A technician releases an optical module with one finger and then pulls it out by the same part. Design that handle; 500,000 a year. Sizes in mm from its pivot axis; "up" is toward the module's top.

- Pivot pins: 1.3 diameter, 13.8 over their tips, ramped at the front, on lugs whose inner faces are 9.7 apart and which end 1.3 below.
- Nose: 12.5 wide, its top 8.5 up, its front 1.7 ahead. Wider cheeks begin 2.3 behind; from 5.2 up they slope back, to 3.0 behind at the nose's top.
- Latch head: 7.0 wide, resting 0.3 below the axis. Swinging the handle 90 degrees forward must push it to 1.2 below.
- Open stop: a step 0.8 up.
- Click: a bump on the nose's top, 0.8 high, 0.1 to one side of the middle and 0.8 to the other, with a 50 degree ramp ending 2.65 behind the axis.
- Opening force 8 N at most; no rattle when shut. Extraction pull 12.5 N.
- Room: 14 wide, 10.1 up.

Everything here can be folded from one strip: stainless 304, 0.4 thick, rolled half hard, from a progressive die.

The arms have 1.4 eyes and must spread 0.5 each to pass the pins. Over 9 mm of arm that bends them to about 700 MPa, below the strip's 760, so they spring back.

Below the lugs each arm folds inward, then back up to a cam tab. Shut, the tabs lie flat against the latch's head. Their front edge is 1.2 from the axis, so a quarter turn stands them on edge and pushes the head 0.9 further down. Heels 0.8 behind the axis then land on the step and stop the swing.

The grip crosses the nose's top with 0.4 of clearance. A finger 6.3 long and 1.3 wide is slit from it and snaps behind the bump, whose ramp keeps it slightly loaded against rattle. A 5 mm wide thumb tab turns up at the front. The opening force is estimated at 3 to 5 N and needs testing.

The part in CadQuery (millimetres):

```python
"""Bail. A folded strip, trimmed to the outlines of arm, grip and cam tab; built about its pivot, upside down: z points to the module's bottom, x to its rear."""

import cadquery as cq
from math import cos, radians, sin, tan

HEIGHT = 8.6
ROOF = 2.0
BELLY = ROOF + HEIGHT
PARTING = ROOF + 2.8
CHEEK_X = -4.6
BROW_X = -3.8
NOSE_LOW = ROOF - 0.5
BAIL_X = -6.9
BAIL_Z = BELLY - 0.6
BAIL_Y = 6.8
BAIL_T = 0.4
BEND_IN, BEND_OUT = BAIL_T, 2 * BAIL_T
EYE_D = 1.4
PAD_X, PAD_Z, JOG_X, JOG_Y, FLARE_Y = (-1.1, 0.8), 2.0, -1.4, 3.85, 4.75
CAM_X, CAM_Z, CAM_GAP = (-1.2, 0.65), 0.3, 0.6
ARM_X, ARM_KNEE, GRIP_GAP = (-1.8, CHEEK_X - BAIL_X), PARTING - BAIL_Z, 0.4
GRIP_X, GRIP_Z = (-0.2, BROW_X - BAIL_X - 0.15), NOSE_LOW - GRIP_GAP - BAIL_T - BAIL_Z
BAIL_STRIP = [(0, GRIP_Z), (BAIL_Y, GRIP_Z, BEND_OUT), (BAIL_Y, PAD_Z, BEND_OUT), (JOG_Y, PAD_Z, BEND_OUT),
              (JOG_Y, CAM_Z, BEND_IN), (CAM_GAP / 2, CAM_Z), (CAM_GAP / 2, CAM_Z - BAIL_T),
              (JOG_Y + BAIL_T, CAM_Z - BAIL_T, BEND_OUT), (JOG_Y + BAIL_T, PAD_Z - BAIL_T, BEND_IN),
              (BAIL_Y - BAIL_T, PAD_Z - BAIL_T, BEND_IN), (BAIL_Y - BAIL_T, GRIP_Z + BAIL_T, BEND_IN), (0, GRIP_Z + BAIL_T)]
ARM = [(GRIP_X[0], GRIP_Z), (GRIP_X[0], GRIP_Z + 2 * BAIL_T), (ARM_X[0], ARM_KNEE - 1, 4), (ARM_X[0], 0.8, 0.8),
       (PAD_X[0], PAD_Z - 2 * BAIL_T), (PAD_X[0], PAD_Z), (PAD_X[1], PAD_Z), (PAD_X[1], PAD_Z - 2 * BAIL_T),
       (ARM_X[1], 0.8, 1.6), (ARM_X[1], ARM_KNEE, 4), (GRIP_X[1], GRIP_Z + 2 * BAIL_T), (GRIP_X[1], GRIP_Z)]
BAR_X, BAR_Y, BAR_Z = (-0.7, 1.35), 5.8, GRIP_Z + BAIL_T / 2
THUMB_X, THUMB_Y, THUMB_L, THUMB_ANGLE = BAR_X[0] - 0.55, 2.5, 0.88, radians(70)
THUMB_TIP = (THUMB_X - THUMB_L * cos(THUMB_ANGLE), BAR_Z - THUMB_L * sin(THUMB_ANGLE))
THUMB_MITER = BAIL_T / 2 * tan(THUMB_ANGLE / 2)
THUMB_STRIP = [(0, GRIP_Z + BAIL_T), (THUMB_X - THUMB_MITER, GRIP_Z + BAIL_T, BEND_OUT),
               (THUMB_TIP[0] - BAIL_T / 2 * sin(THUMB_ANGLE), THUMB_TIP[1] + BAIL_T / 2 * cos(THUMB_ANGLE)),
               (THUMB_TIP[0] + BAIL_T / 2 * sin(THUMB_ANGLE), THUMB_TIP[1] - BAIL_T / 2 * cos(THUMB_ANGLE)),
               (THUMB_X + THUMB_MITER, GRIP_Z, BEND_IN), (0, GRIP_Z)]
CLICK_X, CLICK_Y, CLICK_GAP = (2.2, 3.5), (-5.2, 1.1), 0.6
CLICK_SLIT = [(CLICK_X[1], CLICK_Y[1]), (CLICK_X[0], CLICK_Y[1]), (CLICK_X[0], CLICK_Y[0], 0.4), (BAR_X[1], CLICK_Y[0], 0.4),
              (BAR_X[1], CLICK_Y[1] + CLICK_GAP, 0.4), (CLICK_X[1], CLICK_Y[1] + CLICK_GAP)]


def prism(workplane, points, depth):
    """An extruded closed outline; a third number rounds that corner."""
    body = workplane.polyline([p[:2] for p in points]).close().extrude(depth)
    for u, v, radius in (p for p in points if len(p) == 3):
        corner = workplane.plane.toWorldCoords((u, v, depth / 2))
        body = body.edges(cq.selectors.NearestToPointSelector(corner.toTuple())).fillet(radius)
    return body


def side(y):
    """The x-z sketch plane at y; it extrudes toward -y."""
    return cq.Workplane("XZ", origin=(0, y, 0))


# Outlines of arm, pad and cam tab
arm = prism(side(BAIL_Y), ARM, BAIL_Y - FLARE_Y).cut(side(BAIL_Y).circle(EYE_D / 2).extrude(BAIL_Y - FLARE_Y))
tab = prism(
    cq.Workplane("XY", origin=(0, 0, PAD_Z)),
    [(PAD_X[0], FLARE_Y), (JOG_X, JOG_Y + BAIL_T), (JOG_X, 0), (CAM_X[1], 0),
     (CAM_X[1], JOG_Y + BAIL_T), (PAD_X[1], FLARE_Y)],
    ARM_KNEE,
).cut(prism(
    side(FLARE_Y),
    [(JOG_X, PAD_Z - 2 * BAIL_T), (CAM_X[0], CAM_Z + BAIL_T), (CAM_X[0], -1), (JOG_X, -1)],
    FLARE_Y,
))

half = prism(cq.Workplane("YZ", origin=(-4, 0, 0)), BAIL_STRIP, 8).intersect(arm.union(tab))
bail = half.union(half.mirror("XZ"))

# Grip: bar, spring finger and thumb tab
bar = (
    cq.Workplane("XY", origin=(0, 0, GRIP_Z))
    .moveTo((BAR_X[0] + CLICK_X[1]) / 2, 0)
    .rect(CLICK_X[1] - BAR_X[0], 2 * BAR_Y)
    .extrude(BAIL_T)
    .edges("|Z")
    .fillet(0.3)
)
slit = prism(cq.Workplane("XY", origin=(0, 0, GRIP_Z)), CLICK_SLIT, BAIL_T)
thumb = prism(side(THUMB_Y), THUMB_STRIP, 2 * THUMB_Y)

result = bail.union(bar).cut(slit).union(thumb)
```
